- **Job:** hold one end of a mower's lift axle against a block on the chassis, and release it forwards so the arms can be taken out.
- **Axle:** plain bar, 20 mm in diameter, lying across the machine. Its axis is the datum. It must not turn or slide.
- **Block:** behind the axle, 64 mm high and 20 mm wide along the axle. Its front face stands 0.5 mm behind the axis and has half of the bore. Two M8 threads run rearward at 21 mm above and below the axis.
- **Load:** 1.9 kN forwards when the machine reverses with a snagged deck; 6.4 kN up or down if one arm takes the whole load.
- **Surroundings:** wet grass, mud, hand tools only.
- **Quantity:** 500 a year, two on each machine.

A clamp half is wanted that grips a plain bar and comes off with two screws. It is cut by laser from 20 mm S235 plate, so the half bore comes straight from the profile. The two 9 mm screw holes are then drilled through its edge.

The cap is 64 mm high like the block and reaches 32 mm ahead of the axis. Its face stops 0.5 mm short of the axis. That leaves 1 mm between the halves, so the screws close on the bar and not on each other.

Ahead of the bar 22 mm of steel remains. Taken as a beam between screws 42 mm apart, 1.9 kN gives 20 N m and 12 MPa there. The upright 6.4 kN wedges the cap forwards with about 6.4 / π = 2 kN, much the same. The screws' own preload bends the same section harder, and it sets the reach. At the usual 25 N m each M8 screw pulls about 15.6 kN; on the same beam that gives 328 N m and about 200 MPa. With either load on top it stays under 220 MPa, and S235 of this thickness bears 225 MPa. With only 10 mm of steel the preload alone would give 980 MPa, over four times as much as that, and the cap would bend for good. The screws are M8 x 50, which puts 17.5 mm of them into the block. The tightening torque still has to be set by test.

The cap is zinc-plated, not painted, so that the grip doesn't settle. The block is painted with the chassis, so its half of the bore has to be masked.

CAD program (CadQuery, mm):

```python
"""Lift cap."""

import cadquery as cq

SIDES = (-1, 1)
CLEAR = {3: 3.4, 4: 4.5, 5: 5.5, 6: 6.6, 8: 9, 10: 11, 12: 12.5}  # clearance holes
LIFT_AXLE_D = 20
LIFT_BLOCK_T = 20
LIFT_BLOCK_H = 64
LIFT_CAP_L = 32  # leaves 22 mm of steel ahead of the bar, which the screws' preload bends
LIFT_BOLT = 21
CLAMP_GAP = 1


def make_lift_cap():
    axle = cq.Workplane("XY").circle(LIFT_AXLE_D / 2).extrude(LIFT_BLOCK_T, both=True)
    bolts = (
        cq.Workplane("YZ")
        .pushPoints([(s * LIFT_BOLT, 0) for s in SIDES])
        .circle(CLEAR[8] / 2)
        .extrude(LIFT_CAP_L, both=True)
    )
    return (
        cq.Workplane("XY")
        .box(LIFT_CAP_L - CLAMP_GAP / 2, LIFT_BLOCK_H, LIFT_BLOCK_T, centered=(False, True, True))
        .translate((-LIFT_CAP_L, 0, 0))
        .edges("|Z and <X")
        .fillet(3)
        .cut(axle)
        .cut(bolts)
    )


result = make_lift_cap()
```
